The output gear turns a model servo's horn through ±110 degrees with 0.7 N·m at stall, while the link pulls sideways with up to 93 N at height 18.8 mm, all heights being from the gear's lower end. It carries a bearing of 10 mm outside diameter at 0 to 2.5 and runs in one of 6 mm bore at 8.2 to 10.7, with a 0.2 mm shim below; a 12-tooth pinion of module 0.4, shift +0.5, drives it at 2.75:1 from 9.0 mm away, at 1.5 to 5.15, and an 11.34 mm wheel turns above that pinion. A sensor shaft with 1.6 mm flats rises inside to 4.6, a 2 x 8 mm stop pin must reach 6.5 mm from the axis at 6.3, and from 11.5 to 16 it offers the 25-tooth spline, 5.96 mm across, with an M3 thread; 5,000 a year.

One piece of 420 stainless runs from bearing to spline, turned from both ends, so no joint adds play.

It has 33 teeth, 3.4 mm wide. The 11.6 mm hub holds the lower bearing in a 9.99 mm seat with a 0.8 mm rim.

The neck is 6.4 mm across, which passes the neighbouring wheel by 0.13 mm. The stop pin is pressed into it crosswise, with a 1.2 mm knock-out hole behind.

A 5.995 mm journal slips into the upper bearing. Between journal and spline, a 5.1 mm undercut lets the spline's slotting tool run out. This is the weakest section, since the M3 thread passes through it: 93 × 8.2 / 11.5 = 66 MPa in bending and 700 / (2 × 11.5) = 30 MPa in torsion, together √(66² + 3 × 30²) = 84 MPa, while soft 420 yields at about 345 MPa. Only the gear teeth therefore need hardening, and the bearing seats are ground.

The sensor's slot is 1.59 mm wide, 0.01 mm tight on the flats, so the sensor follows without play.

CAD program (build123d, mm):

```python
"""Output gear. Its lower end, from which the brief counts heights, lies at z = 22.2."""

import functools
import math
from collections import namedtuple
from build123d import *

BASE_Z = 0.2
LOW_SEAM = BASE_Z + 3.8
HIGH_SEAM = LOW_SEAM + 17.5
TOP_Z = HIGH_SEAM + 10.5
LEAD_IN = 0.3
PRESSURE_ANGLE, BACKLASH = 20, 0.006  # backlash: taken off each gear's teeth
Gear = namedtuple("Gear", "module teeth shift tip_d backlash", defaults=[BACKLASH])
PINION_2 = Gear(0.3, 11, 0.6, 4.2)
PINION_1 = PINION_2
PINION_3, OUTPUT_WHEEL = Gear(0.4, 12, 0.5, 6.0), Gear(0.4, 33, -0.5, 13.55)
DECK_Z = 20.4
SEAT_Z = DECK_Z + 0.3
BOSS_Z = TOP_Z + 1.7
ROOF_Z = 30.4
PIN_SEAT_D = 2.0
PIN_BORE = PIN_SEAT_D + 0.02
STOP_PIN_L = 8
STOP_PIN_Z = 28.5
STOP_PIN_REACH = 6.5
STOP_HOLE_D = 1.98
STOP_SEAT_X, KNOCK_OUT_D = STOP_PIN_REACH - STOP_PIN_L, 1.2
BEARING_BORE, BEARING_D, BEARING_W = 6, 10, 2.5
JOURNAL_D, BEARING_SEAT_D = BEARING_BORE - 0.005, BEARING_D - 0.01
LOWER_BEARING_Z, UPPER_BEARING_Z = 22.2, ROOF_Z
LOWER_SEAT_Z = LOWER_BEARING_Z + BEARING_W
RELIEF_D, RING_RELIEF = 8.4, 0.25  # each shoulder bears on one ring only
SHIM_T = 0.2
END_FLOAT = 0.05
Pinion = namedtuple("Pinion", "gear z length bore seat_d seat_from seat_to hub_d")
HUB_H = 0.15
GEAR_FLOAT = 0.05
THIN_BORE = PIN_BORE + 0.01  # for a thin neighbouring pinion, whose bore closes by about so much when its own wheel is pressed on
WHEEL_1_W = 1.0
FIRST = Pinion(PINION_1, SEAT_Z + GEAR_FLOAT, 2.9, THIN_BORE, 3.6, HUB_H, HUB_H + WHEEL_1_W, 2.85)
THIRD = Pinion(PINION_3, FIRST.z + FIRST.length + GEAR_FLOAT, 5.9, PIN_BORE, 5.1, 3.65, 4.85, 4.1)
SPLINE_TEETH, SPLINE_D, SPLINE_ROOT_D, SPLINE_LAND = 25, 5.96, 5.3, 0.1  # 25T servo spline
SPLINE_Z, TIP_Z, TIP_CHAMFER = BOSS_Z, 38.2, 0.5
HORN_SCREW_D = 3
HORN_SCREW_PITCH = 0.5
HORN_THREAD_L = 5.8
HORN_DRILL_L = 7.0
MOUTH_D = 3.8
HUB_D, OUTPUT_WHEEL_Z, OUTPUT_WHEEL_W = 11.6, THIRD.z, 3.4
NECK_D, NECK_Z = 6.4, UPPER_BEARING_Z - END_FLOAT - SHIM_T
UNDERCUT_D, UNDERCUT_W = 5.1, 0.9  # run-out of the spline's slotting tool
POT_FLATS = 1.6
SLOT_W, SLOT_L, SLOT_Z = POT_FLATS - 0.01, 4.0, 27.0  # grips the sensor's flats without play, and slides on them at 15 to 25 N


def polar(radius, degrees):
    return radius * math.cos(math.radians(degrees)), radius * math.sin(math.radians(degrees))


def post(x, y, diameter, z0, z1, mode=Mode.ADD):
    """An upright round boss, or hole, in the piece being built."""
    add(Solid.make_cylinder(diameter / 2, z1 - z0, Plane((x, y, z0))), mode=mode)


def hole(x, y, diameter, z0, z1):
    post(x, y, diameter, z0, z1, Mode.SUBTRACT)


def raised(sketch, z0, z1, mode=Mode.ADD):
    """A plan outline extruded between two heights in the piece being built."""
    extrude(sketch.moved(Location((0, 0, z0))), amount=z1 - z0, dir=(0, 0, 1), mode=mode)


def turned(outline, mode=Mode.ADD):
    """An outline of (diameter, z) points revolved about z in the piece being built."""
    with BuildSketch(Plane.XZ) as section:
        with BuildLine():
            Polyline([(d / 2, z) for d, z in outline], close=True)
        make_face()
    revolve(section.sketch, Axis.Z, mode=mode)


def circles_at(part, z, diameter):
    return [e for e in part.edges().filter_by(GeomType.CIRCLE).filter_by_position(Axis.Z, z - 0.001, z + 0.001) if abs(2 * e.radius - diameter) < 0.001]


def root_d(gear):
    return gear.module * (gear.teeth - 2.5 + 2 * gear.shift)


@functools.cache
def teeth_plan(gear, root_play=0.0):
    """Involute teeth, the first on +x."""
    angle, pitch = math.radians(PRESSURE_ANGLE), 360 / gear.teeth
    base, root, tip = gear.module * gear.teeth / 2 * math.cos(angle), (root_d(gear) + root_play) / 2, gear.tip_d / 2
    start = max(base, root)

    def half(radius):
        roll = math.acos(base / radius)
        width = math.pi / 2 + 2 * gear.shift * math.tan(angle) - gear.backlash / gear.module
        return math.degrees(width / gear.teeth + math.tan(angle) - angle - math.tan(roll) + roll)

    flank = [(r, half(r)) for r in (start + (tip - start) * (k / 5) ** 2 for k in range(6))]
    foot, land = flank[0][1], flank[-1][1]
    tooth = [Edge.make_spline([Vector(polar(r, side * a)) for r, a in flank], parameters=list(range(len(flank)))) for side in (-1, 1)]
    tooth += [Edge.make_three_point_arc(*[polar(tip, a) for a in (-land, 0, land)]),
              Edge.make_three_point_arc(*[polar(root, a) for a in (foot, pitch / 2, pitch - foot)])]
    if start > root:
        tooth += [Edge.make_line(polar(start, a), polar(root, a)) for a in (-foot, foot)]
    return Face(Wire([edge.rotate(Axis.Z, k * pitch) for k in range(gear.teeth) for edge in tooth]))


def spline_points(play=0.0):
    pitch, land = 360 / SPLINE_TEETH, math.degrees(SPLINE_LAND / SPLINE_D)
    tooth = [(SPLINE_D, -land), (SPLINE_D, land), (SPLINE_ROOT_D, pitch / 2 - land), (SPLINE_ROOT_D, pitch / 2 + land)]
    return [polar((d + play) / 2, k * pitch + a) for k in range(SPLINE_TEETH) for d, a in tooth]


def spline_plan(play=0.0):
    with BuildSketch() as plan:
        Polygon(*spline_points(play), align=None)
    return plan.sketch


def slot_plan():
    with BuildSketch() as plan:
        SlotOverall(SLOT_L, SLOT_W)
    return plan.sketch


wheel_top, seat_z, journal_z = OUTPUT_WHEEL_Z + OUTPUT_WHEEL_W, LOWER_SEAT_Z, SPLINE_Z - UNDERCUT_W
journal, cone = JOURNAL_D, (MOUTH_D - HORN_SCREW_D) / 2
with BuildPart() as gear:
    raised(spline_plan(), SPLINE_Z, TIP_Z)
    turned([(SPLINE_D - 2 * TIP_CHAMFER, TIP_Z), (SPLINE_D + 2, TIP_Z), (SPLINE_D + 2, TIP_Z - TIP_CHAMFER - 1)], Mode.SUBTRACT)
    turned([(0, LOWER_BEARING_Z), (HUB_D, LOWER_BEARING_Z), (HUB_D, wheel_top), (NECK_D, wheel_top), (NECK_D, NECK_Z), (journal, NECK_Z),
            (journal, journal_z - LEAD_IN), (journal - 2 * LEAD_IN, journal_z), (UNDERCUT_D, journal_z), (UNDERCUT_D, SPLINE_Z), (0, SPLINE_Z)])
    raised(teeth_plan(OUTPUT_WHEEL), OUTPUT_WHEEL_Z, wheel_top)
    hole(0, 0, HORN_SCREW_D, TIP_Z - HORN_THREAD_L, TIP_Z)
    hole(0, 0, HORN_SCREW_D - HORN_SCREW_PITCH, TIP_Z - HORN_DRILL_L, TIP_Z)
    chamfer(circles_at(gear, TIP_Z, HORN_SCREW_D), cone)
    # Bearing seat, sensor slot, and the stop pin's seat with a knock-out hole behind it
    hole(0, 0, BEARING_SEAT_D, LOWER_BEARING_Z, seat_z)
    chamfer(circles_at(gear, LOWER_BEARING_Z, BEARING_SEAT_D), LEAD_IN)
    hole(0, 0, RELIEF_D, seat_z, seat_z + RING_RELIEF)
    raised(slot_plan(), seat_z, SLOT_Z, Mode.SUBTRACT)
    chamfer(gear.faces().filter_by(Axis.Z).sort_by_distance((0, 0, seat_z + RING_RELIEF))[0].inner_wires()[0].edges(), LEAD_IN)
    for diameter, x in ((STOP_HOLE_D, STOP_SEAT_X), (KNOCK_OUT_D, -NECK_D / 2)):
        with BuildSketch(Plane.YZ.offset(x)):
            with Locations((0, STOP_PIN_Z)):
                Circle(diameter / 2)
        extrude(amount=NECK_D, mode=Mode.SUBTRACT)

result = gear.part
```
